600 a year, four to a vehicle: supports that carry a sheet-steel body shell above an 8 mm steel floor plate.

Measured from the floor plate's upper face on the support's axis, the shell's 4 mm bottom flange lies at z = 92. It has an 11 mm hole on the axis and is held by an M8 x 20 screw from above, with a 1.6 mm washer. A sheet wall passes 18 from the axis, and a welder must still get round the foot.

The shell and its fittings weigh about 40 kg. In a 2 g jolt each support sees 200 N. Fitters take the shell off for major repairs, so the thread must last. The vehicle works indoors in dust.

The load is slight, so the thread and the weld settle the size. I use 20 mm round bar in S235, sawn to 92 and welded to the floor plate. It leaves 6 mm of steel round an M8 thread and 8 mm between bar and wall for the bead. No torch gets down that gap, so the bars are welded to the floor plate before the wall goes in.

Round bar has no direction to set in the jig, and a saw cut gives a good enough seat: the flange's 11 mm hole lets the shell find its place, and 4 mm sheet follows small differences in height.

The top has one blind M8 thread, 18 deep. After flange and washer, 14.4 mm of the screw is engaged, well over one diameter, so it stands repeated removal. The thread is masked when the frame is powder coated.

The part in CadQuery (millimetres):

```python
"""Shell pillar."""

import cadquery as cq

FLOOR_Z = 30
SHELL_Z = 130
PLATE = 8
FLOOR_TOP = FLOOR_Z + PLATE
PILLAR_D = 20
THREAD_DEPTH = {5: 10, 6: 19, 8: 18, 10: 21}
PITCH = {3: 0.5, 4: 0.7, 5: 0.8, 6: 1, 8: 1.25, 10: 1.5}


def turned(*points):
    """Half section (radius, z) of a round piece."""
    return cq.Workplane("XZ").polyline(points).close()


def core_of(d):
    return round(d - PITCH[d] + 0.01, 1)


def blind_depth(d, depth):
    """How deep the drill's point goes under a blind thread."""
    return depth + 3 * PITCH[d] + 0.3 * core_of(d)


def blind_hole(d, depth, core, tip):
    """A tapped or reamed hole to depth, in a drilled core that ends in the drill's point at tip."""
    return turned(
        (0, 0), (d / 2, 0), (d / 2, -depth), (core / 2, -depth), (core / 2, 0.3 * core - tip), (0, -tip)
    ).revolve(360, (0, 0), (0, 1))


def blind_thread(d):
    return blind_hole(d, THREAD_DEPTH[d], core_of(d), blind_depth(d, THREAD_DEPTH[d]))


height = SHELL_Z - FLOOR_TOP
thread = 8

bar = (
    cq.Workplane("XY")
    .circle(PILLAR_D / 2)
    .extrude(height)
    .cut(blind_thread(thread).translate((0, 0, height)))
)

result = bar
```
